- Two of these hold a 12 kg battery down in a robot cart that rides over kerb lips.
- Heights from the battery tray's top face: the battery is 197 mm wide, and its top is at 168 mm.
- Foam pads, 10 mm thick when free, lie on top, 81 mm either side of the middle. They should be pressed to about 7.3 mm to take up the battery's tolerance.
- Fixings: M6 into slotted members under the tray, 117 mm either side of the middle.
- Frame rails pass overhead at 186 mm. The strap must lift 7 mm before it slides out to the rear.
- Jolt: 3 g upward on the battery, shared by both straps.
- Damp, with some acid mist possible.
- Quantity: 20 a year.

Height comes first. The battery's top at 168 plus 7.3 mm of pressed foam puts the strap's underside at 175.3 mm. With 3 mm material its top is at 178.3, which leaves 7.9 mm under the rails for the 7 mm lift.

The strap is a hat shape bent from 25 × 3 mm flat bar in 5052, with both holes made before bending. A plain bend needs no tool of its own. The legs stand 200 mm apart inside, 1.5 mm clear of the battery on each side. The feet reach out to 129 mm, with 6.6 mm holes at 117.

At 3 g the battery pulls with 353 N, so each foam pad pushes with 88 N, about 20 mm inside the leg. That is 1.8 N m on a section modulus of 37.5 mm³, or 48 MPa.

Powder coating keeps damp and acid off the metal.

The part in CadQuery (millimetres):

```python
"""Battery strap."""

import cadquery as cq

SHEET = 1.9
CLEAR = {3: 3.4, 4: 4.5, 5: 5.5, 6: 6.6, 8: 9}
PROFILE = 30
HALF = PROFILE / 2
UNDERSIDE = 95
LOW_Z = UNDERSIDE + HALF
LOW_DECK_Z = LOW_Z + HALF + SHEET
BATTERY_W = 197
BATTERY_H = 165
PAD_T = 3
BATTERY_PLAY = 1.5
STRAP_W, STRAP_T, STRAP_R, STRAP_SCREW_X, STRAP_END_X = 25, 3, 4, 117, 129
FOAM_T = 10
FOAM_SQUEEZE = 2.7
TRAY_Z = LOW_DECK_Z + SHEET
BATTERY_Z = TRAY_Z + PAD_T
STRAP_INSIDE, STRAP_H = BATTERY_W / 2 + BATTERY_PLAY, BATTERY_Z + BATTERY_H + FOAM_T - FOAM_SQUEEZE - TRAY_Z


def mirrored(right_half):
    """An outline that is symmetric about x = 0."""
    return [*right_half, *((-x, y) for x, y in reversed(right_half))]


outside, top = STRAP_INSIDE + STRAP_T, STRAP_H + STRAP_T
strap = (
    cq.Workplane("XZ")
    .polyline(
        mirrored(
            [
                (STRAP_INSIDE, STRAP_H),
                (STRAP_INSIDE, 0),
                (STRAP_END_X, 0),
                (STRAP_END_X, STRAP_T),
                (outside, STRAP_T),
                (outside, top),
            ]
        )
    )
    .close()
    .extrude(STRAP_W / 2, both=True)
)

# Each bend has its inside radius and, a thickness further out, its outside radius
for x, z, radius in [
    (outside, STRAP_T, STRAP_R),
    (STRAP_INSIDE, 0, STRAP_R + STRAP_T),
    (STRAP_INSIDE, STRAP_H, STRAP_R),
    (outside, top, STRAP_R + STRAP_T),
]:
    for side in (-1, 1):
        strap = strap.edges(cq.selectors.NearestToPointSelector((side * x, 0, z))).fillet(radius)

screws = (
    cq.Workplane("XY")
    .pushPoints([(-STRAP_SCREW_X, 0), (STRAP_SCREW_X, 0)])
    .circle(CLEAR[6] / 2)
    .extrude(STRAP_T)
)

result = strap.cut(screws)
```
